Background: a stabilised camera hangs beyond the end of a drone's boom, and this part carries it there. Datum: the camera's vertical pan axis, at the underside of the part; x points outboard.
- Boom end: a flat face at x −122, with M4 threads at y ±11, z 8, and an 11 mm cable hole at z 12.
- Above: a controller, 50 × 33 × 27 mm, centred on the axis, with M3 threads in its base at x ±18, y ±11.
- Below: a 2 mm damper plate on the same four screws. The camera's harness goes down through it on the axis, in an 11 mm hole.
- A lead for the landing gear drops from the boom's cable way at x −105.
- Load: 1.9 kg on the pan axis, with controller and dampers, at 2 g.
- Outdoors. 200 a year.

At 2 g the load pulls with 37 N, so the boom end sees 4.5 N·m. A flat bar stiff enough for that would be heavy; a channel also gives the controller a bed.

It is milled from 6061-T6, 38 mm wide and 13 high, with a 2.5 mm floor and 1.8 mm walls. That leaves 34.4 mm inside for the 33 mm controller. The weakest section is at the window for the landing-gear lead, 22 × 10 mm. There 4.2 N·m on a section modulus of about 150 mm³ gives 28 MPa.

The end wall is 6 mm thick and rises to 20 mm, round the cable hole. The part tips about its lower edge, 8 mm below the M4 screws, so each screw takes about 280 N. A second window, 22 mm square, lightens the floor where the moment is smaller.

The model, in OpenSCAD:

```openscad
// Mount arm. A channel from the boom's end to the pan axis; its origin is on that axis, under its floor.

$fn = 96;
eps = 0.01;

LEG_PIVOT = [249, 35, -37];  // on the boom
PAN_X = 397;  // on the boom
FORK_END = 275;
CABLE_WAY = 11;  // a bushed hole for cables
BLOCK_WAY = [CABLE_WAY, -5];
MOUNT_SCREW = [11, -9];
MOUNT_Z = -17;
MOUNT_W = 38;
MOUNT_H = 13;
MOUNT_FLOOR = 2.5;
MOUNT_FOOT = 6;
MOUNT_HOLES = [18, 11];
CLEAR_3 = 3.4;
CLEAR_4 = 4.5;
BOTH = [-1, 1];

LEG_LEAD_X = 40;  // from the leg pivot; the landing gear's lead drops 3 further out

start = FORK_END - PAN_X;
half = MOUNT_W / 2;

module channel() {
    linear_extrude(MOUNT_H)
        hull() {
            translate([start, -half]) square([MOUNT_FOOT, MOUNT_W]);
            for (j = BOTH) translate([28 - 6, j * (half - 6)]) circle(6);
        }
}

module pocket() {
    translate([0, 0, MOUNT_FLOOR])
        linear_extrude(MOUNT_H - MOUNT_FLOOR + eps)
            hull()
                for (j = BOTH) {
                    translate([start + MOUNT_FOOT + 3.1, j * (half - 1.8 - 3.1)]) circle(3.1);
                    translate([26.2 - 4.2, j * (half - 1.8 - 4.2)]) circle(4.2);
                }
}

// A rounded rectangle through the floor.
module window(size, radius, x) {
    translate([x, 0, -eps])
        linear_extrude(MOUNT_FLOOR + 2 * eps)
            offset(r = radius)
                square([size[0] - 2 * radius, size[1] - 2 * radius], center = true);
}

module floor_bore(d, at = [0, 0]) {
    translate([at[0], at[1], -eps])
        cylinder(d = d, h = MOUNT_FLOOR + 2 * eps);
}

module foot_bore(d, y, z) {
    translate([start - eps, y, z])
        rotate([0, 90, 0])
            cylinder(d = d, h = MOUNT_FOOT + 2 * eps);
}

difference() {
    union() {
        difference() {
            channel();
            pocket();
        }
        translate([start, -half, 0]) cube([MOUNT_FOOT, MOUNT_W, MOUNT_H + 7]);
    }

    window([22, 22], 6, -52);
    window([22, 10], 4, LEG_PIVOT[0] + LEG_LEAD_X + 6 - PAN_X);

    floor_bore(CABLE_WAY);
    for (i = BOTH, j = BOTH)
        floor_bore(CLEAR_3, [i * MOUNT_HOLES[0], j * MOUNT_HOLES[1]]);

    for (side = BOTH)
        foot_bore(CLEAR_4, side * MOUNT_SCREW[0], MOUNT_SCREW[1] - MOUNT_Z);
    foot_bore(BLOCK_WAY[0], 0, BLOCK_WAY[1] - MOUNT_Z);
}
```
